Two pumps and a valve must sit above the path of a washer's moving tray. Design what carries them. Positions: x from the housing's middle, y from its front, z from its steel floor.

- Vacuum pump on rubber mounts with M3 studs 6 mm long: at x 51 and 101, y 214 and 282. With mounts it is 58 mm high; the cover is at z = 113.6.
- Liquid pump: M3 at x 14, y 252.5 and 291.5. Valve: M3 at x −1, y 204 and 228. All three weigh 0.65 kg together.
- Below pass the tray and its fittings, x −2 to 107, up to z = 46.1; beyond x = 37 only the tray's plate, up to z = 42.5. A base plate on the floor spans x −15 to 106.
- Free length: y 185 to 307. Walls at x −31 and 122.
- Splashes, vibration; 200 a year.

The tray needs a clear tunnel, so the deck is a bridge folded from one sheet: top, two legs, two outward feet. It is 1.2 mm DC01, laser cut and zinc plated against splashes.

Height is squeezed from both sides. The top face is at z = 49.8. That leaves the 58 mm pump 5.8 mm under the cover. Below, the sheet clears the tray's fittings by 2.5 mm, and the clinch nuts, 1.5 mm high, clear them by 1 mm. The liquid pump's M3 x 5 screws, through its 2 mm foot, end at z = 46.8 and clear them by only 0.7 mm, so they must be no longer. The mounts' studs reach down to z = 43.8, but over the tray's bare plate, which they clear by 1.3 mm.

The legs stand 124.5 mm apart inside, just outside the base plate. The 110 mm length fits all eight fixing points. The load is 6.4 N; even put at mid-span on a simply supported sheet it bends it by 0.08 mm, so no ribs are needed.

The pumps fasten into clinch nuts, because nobody can hold a nut in the tunnel. The feet have 4 mm holes for M3 screws, which take up the scatter of four bends.

The part in build123d (millimetres):

```python
"""Pump deck. Here z = 0 is the table under the washer's feet, 11.2 below the top of the steel floor."""

from typing import NamedTuple
from build123d import *

UP = (0, 0, 1)
DOWN = (0, 0, -1)
RIGHT = (1, 0, 0)
BACK = (0, 1, 0)
LOW = (Align.CENTER, Align.CENTER, Align.MIN)
PITCH = {3: 0.5, 4: 0.7, 5: 0.8, 6: 1, 8: 1.25, 10: 1.5}
M3_FREE = 3.4
M3_CLINCH = 4.2
M3_LOOSE = 4  # takes up the scatter of bent sheet
REAM_STOCK, REAM_ROOM = 0.2, 0.6  # a reamer's pilot hole is so much narrower and deeper


class Holes(NamedTuple):
    """Like holes: their mouths, the way into the metal, and how they are finished (drill, flat, ream, bore or tap)."""

    at: list
    way: tuple
    d: float
    depth: float
    kind: str = "drill"
    blind: bool = False
    mouth: float = 0  # diameter of the 90 degree lead-in or countersink

    @property
    def pilot(self):
        """Diameter and depth of the hole that is drilled first."""
        less, more = {"tap": (PITCH.get(self.d, 0), 3 * PITCH.get(self.d, 0)), "ream": (REAM_STOCK, REAM_ROOM)}.get(self.kind, (0, 0))
        return self.d - less, self.depth + more * self.blind

    def cut(self):
        with Locations(*[Plane(p, z_dir=self.way) for p in self.at]):
            Cylinder(self.d / 2, self.depth, align=LOW, mode=Mode.SUBTRACT)
            if self.pilot[1] > self.depth:
                Cylinder(self.pilot[0] / 2, self.pilot[1], align=LOW, mode=Mode.SUBTRACT)
            if self.mouth:
                Cone(self.mouth / 2, self.d / 2, (self.mouth - self.d) / 2, align=LOW, mode=Mode.SUBTRACT)

    def far_end(self, mouth=0):
        """The same holes, as they are entered from their other end."""
        return self._replace(at=moved(self.at, Vector(self.way) * self.depth), way=tuple(-Vector(self.way)), mouth=mouth or self.mouth)

    def seats(self, on=(0, 0, 0), out=0.0, turned=False):
        """A place at each mouth, for a piece that lies at on; its z points out of the hole, or into it if turned."""
        way = Vector(self.way)
        return [Plane(Vector(p) + Vector(on) - way * out, z_dir=way if turned else -way).location for p in self.at]

    def threads(self):
        return [{"male": False, "d": self.d, "pitch": PITCH[self.d], "from": p, "to": Vector(p) + Vector(self.way) * self.depth} for p in self.at]


def grid(xs, ys, z):
    return [(x, y, z) for y in ys for x in xs]


def both(half, middle=0):
    return middle - half, middle + half


def moved(points, by):
    return [tuple(Vector(p) + Vector(by)) for p in points]


FOOT_H = 10
T = 1.2
FLOOR = FOOT_H + T
WASH_X = -4
DECK_X, DECK_Y, DECK_Z, DECK_FOOT = (-17.2, 109.7), (194, 304), 61, 11
DECK_FEET = Holes(grid((DECK_X[0] - 6.5, DECK_X[1] + 6.5), (206, 292), FLOOR + T), DOWN, M3_LOOSE, T)
MOUNT_H = 8
PUMP_FOOT_T = 2
VACUUM_AT = (76, 248, DECK_Z + MOUNT_H)
VACUUM_SCREWS = Holes(grid(both(25), both(34), PUMP_FOOT_T), DOWN, M3_FREE, PUMP_FOOT_T)
LIQUID_AT = (WASH_X, 272, DECK_Z)
LIQUID_SCREWS = Holes(grid([18], both(19.5), PUMP_FOOT_T), DOWN, M3_FREE, PUMP_FOOT_T)
VALVE_AT = (9, 216, DECK_Z)
VALVE_FEET = Holes(grid([-10], both(12), T), DOWN, M3_FREE, T)
DECK_HOLES = Holes([(at[0] + p[0], at[1] + p[1], DECK_Z - T) for holes, at in ((VACUUM_SCREWS, VACUUM_AT), (LIQUID_SCREWS, LIQUID_AT), (VALVE_FEET, VALVE_AT)) for p in holes.at], UP, M3_CLINCH, T)


def outline(points, radius=0.0):
    """A closed outline; a point's third number, or else radius, rounds its corner."""
    with BuildSketch() as shape:
        Polygon(*[p[:2] for p in points], align=None)
        for p in points:
            if r := p[2] if len(p) > 2 else radius:
                fillet(shape.vertices().sort_by_distance((*p[:2], 0))[0], r)
    return shape.sketch


def strip(points, t=T, radii=None):
    """Section of a bent sheet: the points follow one face, and the metal lies to their left."""
    near = [Vector(p) for p in points]
    lefts = [Vector(a.Y - b.Y, b.X - a.X).normalized() for a, b in zip(near, near[1:])]
    sides = list(zip(lefts[:1] + lefts, lefts + lefts[-1:]))
    far = [p + (a + b) * (t / (1 + a.dot(b))) for p, (a, b) in zip(near, sides)]
    inside = [0, *(radii or [t] * (len(near) - 2)), 0]
    turns = [a.cross(b).Z for a, b in sides]
    return outline([(p.X, p.Y, r and r + t * (turn > 0)) for p, r, turn in zip(near, inside, turns)] + [(p.X, p.Y, r and r + t * (turn < 0)) for p, r, turn in zip(far, inside, turns)][::-1])


def along(axis, section, span, mode=Mode.ADD):
    """Extrudes a section over span along an axis. Its coordinates are y, z for "x"; x, z for "y"; x, y for "z"."""
    plane, way = {"x": (Plane.YZ, RIGHT), "y": (Plane.XZ, BACK), "z": (Plane.XY, UP)}[axis]
    extrude(Pos(Vector(way) * min(span)) * (plane * section), abs(span[1] - span[0]), dir=way, mode=mode)


def cut(*sets):
    for holes in sets:
        holes.cut()


(x0, x1), top = DECK_X, DECK_Z
with BuildPart() as deck:
    along("y", strip([(x0 - DECK_FOOT, FLOOR), (x0 + T, FLOOR), (x0 + T, top - T), (x1 - T, top - T), (x1 - T, FLOOR), (x1 + DECK_FOOT, FLOOR)]), DECK_Y)
    cut(DECK_FEET, DECK_HOLES)

result = deck.part
```
